On a metronome's pendulum shaft sits a small pallet, which the escape wheel's teeth rest on and push. Datum: the shaft's axis, with the pendulum upright.

The escape wheel's axis lies 15.5 mm above, at a right angle to the shaft and in line with the pallet. Its teeth are acetal and reach a 12.8 mm radius. They form two staggered rows, one on each side of the datum. Each tooth has a flat from 0 to 0.8 mm off centre, then a 45° slope out to 2.2 mm. One tooth must rest against the pallet's front while the pendulum is out to one side; near upright it must slip through and push the pallet aside, from about 8° before to 14° after.

The pallet mounts on a brass bush with a 2.96 mm spigot and a 4.5 mm shoulder behind. The frame's walls are 5.4 mm to either side. A tooth presses with 2.6 N at worst. It runs in clock oil, for years. Yearly need: 100,000.

A flat disc with one notch meets both rows of teeth. It is blanked from 0.3 mm stainless spring steel 301, which is hard enough to run against acetal without further treatment, and tumbled to smooth its edges.

The teeth come down to 15.5 − 12.8 = 2.7 mm from the axis. A disc of 8 mm diameter overlaps them by 1.3 mm and stays 1.4 mm clear of the frame.

The notch's width sets the push. Its edge leaves a tooth's flat at atan(0.8/2.7) = 16.5° from the centre line and the end of the slope at 39°. With the edges 25° to either side, a 50° notch, the push runs from 8.5° before upright to 14° after.

The notch's floor is at 2.2 mm radius, 0.5 mm below the tips. That leaves a 0.7 mm ring round the 3 mm bore, backed by the bush's shoulder. The resting tooth presses only about 0.5 mm outside that shoulder, so thin strip is stiff enough. The notch's corners are rounded to 0.3 mm.

CAD program (CadQuery, mm):

```python
"""Pallet."""

from math import cos, radians, sin
import cadquery as cq

PALLET_D, PALLET_T, PALLET_BORE, NOTCH_R, NOTCH_ANGLE = 8, 0.3, 3, 2.2, 50


def polar(r, angle):
    return r * cos(radians(angle)), r * sin(radians(angle))


notch = (
    cq.Workplane("XY")
    .polyline([(0, 0), polar(PALLET_D, 90 - NOTCH_ANGLE / 2), polar(PALLET_D, 90 + NOTCH_ANGLE / 2)])
    .close()
    .extrude(PALLET_T)
)
hub = cq.Workplane("XY").circle(NOTCH_R).extrude(PALLET_T)

pallet = (
    cq.Workplane("XY")
    .circle(PALLET_D / 2)
    .extrude(PALLET_T)
    .cut(notch)
    .union(hub)
    .edges("|Z")
    .filter(lambda e: e.Center().y > 1)
    .fillet(0.3)
    .faces(">Z")
    .workplane(origin=(0, 0, 0))
    .hole(PALLET_BORE)
)

result = pallet
```
